Under a drone's battery tray hang two small radios, a video transmitter and a receiver, one on each side. Each needs a support, the same for both: 2,000 a year.

Datum is the M3 button-head screw that holds it from below to the tray's flat underside; x points outward, z up. The tray's edge is 8 mm outside the screw. The screw's head is 5.7 mm across, and a hexagon key must reach it from below.

A radio is a block 31 mm long, 11 thick and 22 high. It is stuck by its large face with an adhesive pad, facing outward, with its middle 34 mm below the tray. The heavier one weighs 32 g with its aerial, which hangs straight down from it. Reckon with 3 g in a hard landing, so about 1 N. Dry weather only.

About 1 N is nothing for a metal strip, so I look for the cheapest shape that gives a flat upright face: an angle with one bend. It is 5052-H32 sheet, 1.52 mm thick, which bends round its own thickness without cracking. At 2,000 a year it is cut by laser and bent on the brake, with no die to pay for.

The strip is 30 mm wide, nearly the radio's length. The upright's outer face stands 10 mm from the screw, just outside the tray's edge, and leaves the screw's head and key free of the bend. It reaches 46 mm down; the radio ends at 45, so the pad has metal behind its full height.

The other leg runs 8 mm inward past the 3.4 mm screw hole. Free corners have 3 mm radii. There is also an 18 x 9 mm slot in the upright, above the radio.

The part in FreeCAD (millimetres):

```python
"""Radio bracket."""

import math
import FreeCAD as App
import Part
from FreeCAD import Vector

CLEAR = {2: 2.2, 2.2: 2.5, 2.5: 2.8, 2.9: 3.2, 3: 3.4}
BRACKET_T, BRACKET_W, BRACKET_OUT, BRACKET_IN, BRACKET_DROP = 1.52, 30, 10, 8, 46


def slot(length, width, y, z):
    """A slot face square to X, with its length along Y."""
    r = width / 2
    h = length / 2 - r
    a, b = Vector(0, y - h, z - r), Vector(0, y + h, z - r)
    c, d = Vector(0, y + h, z + r), Vector(0, y - h, z + r)
    return Part.Face(Part.Wire([
        Part.LineSegment(a, b).toShape(),
        Part.Arc(b, Vector(0, y + h + r, z), c).toShape(),
        Part.LineSegment(c, d).toShape(),
        Part.Arc(d, Vector(0, y - h - r, z), a).toShape(),
    ]))


def strip_section(thickness, radius):
    """The section of the bent strip, from its thickness and its inner bend radius."""
    y = -BRACKET_W / 2
    outer = radius + thickness
    cx, cz = BRACKET_OUT - outer, -outer
    k = math.sqrt(0.5)
    p = [
        Vector(-BRACKET_IN, y, 0),
        Vector(cx, y, 0),
        Vector(BRACKET_OUT, y, cz),
        Vector(BRACKET_OUT, y, -BRACKET_DROP),
        Vector(BRACKET_OUT - thickness, y, -BRACKET_DROP),
        Vector(BRACKET_OUT - thickness, y, cz),
        Vector(cx, y, -thickness),
        Vector(-BRACKET_IN, y, -thickness),
    ]
    return Part.Face(Part.Wire([
        Part.LineSegment(p[0], p[1]).toShape(),
        Part.Arc(p[1], Vector(cx + outer * k, y, cz + outer * k), p[2]).toShape(),
        Part.LineSegment(p[2], p[3]).toShape(),
        Part.LineSegment(p[3], p[4]).toShape(),
        Part.LineSegment(p[4], p[5]).toShape(),
        Part.Arc(p[5], Vector(cx + radius * k, y, cz + radius * k), p[6]).toShape(),
        Part.LineSegment(p[6], p[7]).toShape(),
        Part.LineSegment(p[7], p[0]).toShape(),
    ]))


BRACKET_WINDOW, BRACKET_WINDOW_Z = (18, 9), -16

bracket = strip_section(BRACKET_T, BRACKET_T).extrude(Vector(0, BRACKET_W, 0))

# the corners at both ends of the strip
corners = []
for e in bracket.Edges:
    c = e.CenterOfMass
    at_side = abs(abs(c.y) - BRACKET_W / 2) < 1e-4
    at_end = abs(c.x + BRACKET_IN) < 1e-4 or abs(c.z + BRACKET_DROP) < 1e-4
    if at_side and at_end:
        corners.append(e)
bracket = bracket.makeFillet(3, corners)

bracket = bracket.cut(Part.makeCylinder(CLEAR[3] / 2, BRACKET_T, Vector(0, 0, -BRACKET_T)))
bracket = bracket.cut(slot(*BRACKET_WINDOW, 0, BRACKET_WINDOW_Z).extrude(Vector(BRACKET_OUT, 0, 0)))

result = bracket
Part.show(result)
```
